- Carries the push from a slave cylinder's piston to the clutch release fork.
- Datum: centre of the rod's joint in the piston.
- Piston end: a greased socket with a 5 mm radius bottom and 10 mm bore. Its mouth is 13.1 mm from the datum. The rod must tilt 5° each way.
- Fork end: a pocket for a rounded end of 6 mm radius, its bottom 70 mm from the datum.
- Boot: a rubber bead 3.5 mm wide, with a free bore of 5.4 mm, has to stay on the rod between 59.1 and 62.6 mm.
- Load: 1,000 N compression in work, 3,350 N at proof.
- Surroundings: road salt at the fork end.
- Quantity: 50,000 a year.

A short strut with two rounded ends suits cold heading, which forms both ends from wire without cutting. The steel is 23MnB4, hardened for the contact at socket and fork, then zinc plated against salt.

The tilt sets the shank. At 5° and 13.1 mm from the joint, an 8 mm rod would touch the socket's mouth; 7.5 mm clears it. The ball is 9.8 mm across, 0.2 mm less than the socket. It takes about 11 mm of wire, or 1.5 diameters, which is a modest upset. A 1 mm fillet joins ball and shank.

The fork end has a 6 mm crown with a rounded edge.

A rolled neck, 6 mm across and 3.5 mm wide, holds the boot's bead, which grips it by 0.3 mm a side. This is the thinnest section: 3,350 N over 28.3 mm² is 118 MPa, low for hardened steel.

The part in FreeCAD (millimetres):

```python
"""Pushrod. A ball for the piston, a neck for the boot and a crowned tip for the release fork."""

import math
import FreeCAD as App
import Part
from FreeCAD import Vector

FLOOR_X = 6.5
GROOVE_X = 77.5
PISTON_L = 43
SOCKET_D = 10
SOCKET_DEPTH = 18
TRAVEL = 26
PISTON_X = FLOOR_X + TRAVEL
ROD_D, ROD_L, TIP_CROWN, TIP_EDGE = 7.5, 70, 6, 1.5
BALL_D = SOCKET_D - 0.2
NECK_D = 6
NECK_W = 3.5
BALL_X = PISTON_X + PISTON_L - SOCKET_DEPTH + BALL_D / 2
BOOT_L = 47.5
NECK_Z = GROOVE_X + BOOT_L - NECK_W - BALL_X

r, neck = ROD_D / 2, NECK_D / 2

# The rounded tip edge runs tangent from the rod's side into the crown
crown_z = ROD_L - TIP_CROWN
edge_x = r - TIP_EDGE
edge_h = math.sqrt((TIP_CROWN - TIP_EDGE) ** 2 - edge_x ** 2)
k = TIP_CROWN / (TIP_CROWN - TIP_EDGE)
edge_angle = math.atan2(edge_h, edge_x)
edge_mid = edge_angle / 2
crown_mid = (edge_angle + math.pi / 2) / 2

side_end = Vector(r, 0, crown_z + edge_h)
crown_start = Vector(k * edge_x, 0, crown_z + k * edge_h)
tip = Vector(0, 0, ROD_L)

side = Part.makePolygon([
    tip,
    Vector(0, 0, 0),
    Vector(r, 0, 0),
    Vector(r, 0, NECK_Z),
    Vector(neck, 0, NECK_Z),
    Vector(neck, 0, NECK_Z + NECK_W),
    Vector(r, 0, NECK_Z + NECK_W),
    side_end,
])
tip_edge = Part.Arc(
    side_end,
    Vector(
        edge_x + TIP_EDGE * math.cos(edge_mid),
        0,
        crown_z + edge_h + TIP_EDGE * math.sin(edge_mid),
    ),
    crown_start,
).toShape()
crown = Part.Arc(
    crown_start,
    Vector(TIP_CROWN * math.cos(crown_mid), 0, crown_z + TIP_CROWN * math.sin(crown_mid)),
    tip,
).toShape()

profile = Part.Face(Part.Wire(side.Edges + [tip_edge, crown]))
rod = profile.revolve(Vector(0, 0, 0), Vector(0, 0, 1), 360)
rod = rod.fuse(Part.makeSphere(BALL_D / 2)).removeSplitter()

# Blend the ball into the rod
join_z = math.sqrt((BALL_D / 2) ** 2 - r ** 2)
join_edges = [
    e for e in rod.Edges
    if e.BoundBox.ZMin > join_z - 0.1 and e.BoundBox.ZMax < join_z + 0.1
]
rod = rod.makeFillet(1, join_edges)

result = rod
Part.show(result)
```
